- Closes the top of a robot's cable way round what passes through it, and keeps the cables from chafing on iron.
- Datum: axis of the way, with z = 0 on a step where the 48 mm bore opens to 51 mm. The surrounding floor is at z = 6 where it is machined and about 8 elsewhere; a steel bracket crosses above at z = 12.
- Cable bundle: 16 mm, at (8.5, 4.5).
- Welding leads: 14.5 mm bundle, at (-9, 4).
- Flat bar: 20 by 10 mm, centred at (0, -10), long side along X.
- Both bundles are laid before the bush goes in, and the plugs and lugs on their ends are wider than its holes. The bar is pushed up through it afterwards, and has plain ends.
- Everything turns together, so nothing slides in it; the bundles only tug lightly.
- Welding dust above, traces of grease near by.
- It must go in by hand and stay without screws.
- Quantity: 4,000 a year.

Sealing three odd shapes in one round hole, and holding itself there, calls for rubber. NBR stands the grease, and the part is moulded because the holes have to be shaped to their contents.

The outside tapers from 52.5 mm at the top to 51.9 at the foot, so it is squeezed by 0.9 mm or more in the 51 mm bore. The rounded lower edge helps it in. At 12 mm high it fills the space from the step to the bracket, which keeps it from working out.

The round holes and the bar's slot taper by 1° for the mould's pins. The slot closes to 20.0 by 10.0 mm at the foot and so fits the bar closely. The positions of the bundles leave only about 1.2 mm of rubber between the larger hole and the slot. That is thin, but it carries no load once the bar and cables fill their holes.

If the two round holes were closed rings, the bush couldn't be put round bundles that already have their plugs and lugs. So after moulding it is knifed open from the rim straight in to each round hole, through 8.5 to 9 mm of rubber. The piece between the cuts then hangs by the 2 mm of rubber between the round holes, and is bent aside to let the bundles in. The knife takes no rubber away; the program draws its cuts 0.1 mm wide only so that they show. The squeeze in the bore shuts the cuts again. Rubber doesn't reach the gaps between the wires of a bundle, so these are bedded in sealant where they pass.

The part in CadQuery (millimetres):

```python
"""Harness bush."""

import math
import cadquery as cq

DRAFT = 1.5

BUSH_D = 51
BUSH_H = 12
BUSH_HOLES = [(16, (8.5, 4.5)), (14.5, (-9, 4))]
KNIFE_T = 0.1  # the knife takes no rubber away: its cuts are drawn this wide to show them
STEM = (20, 10)
STEM_Y = -10


def boss(d, centre=(0, 0), draft=DRAFT):
    """A round boss that narrows by the draft from the top of the bush to its foot."""
    foot = d / 2 - BUSH_H * math.tan(math.radians(draft))
    return (
        cq.Workplane("XZ", origin=(*centre, 0))
        .polyline([(0, BUSH_H), (d / 2, BUSH_H), (foot, 0), (0, 0)])
        .close()
        .revolve(360, (0, 0, 0), (0, 1, 0))
    )


def stem_room():
    a, b = (size + 2 * 0.22 for size in STEM)
    narrowing = 2 * BUSH_H * math.tan(math.radians(1))
    return (
        cq.Workplane("XY", origin=(0, STEM_Y, BUSH_H))
        .rect(a, b)
        .workplane(offset=-BUSH_H)
        .rect(a - narrowing, b - narrowing)
        .loft(ruled=True)
    )


def knife_cut(x, y):
    """Made after moulding, from the rim straight in to a round hole, to let the bundle in."""
    return (
        cq.Workplane("XY")
        .box(BUSH_D, KNIFE_T, BUSH_H + 2, centered=(False, True, False))
        .translate((math.hypot(x, y), 0, -1))
        .rotate((0, 0, 0), (0, 0, 1), math.degrees(math.atan2(y, x)))
    )


outside = boss(BUSH_D + 1.5).faces("<Z").edges().fillet(1)

room = cq.Workplane("XY")
for d, at in BUSH_HOLES:
    room = room.add(boss(d + 0.2, at, 1))
room = room.add(stem_room())
for _, at in BUSH_HOLES:
    room = room.add(knife_cut(*at))

result = outside.cut(room)
```
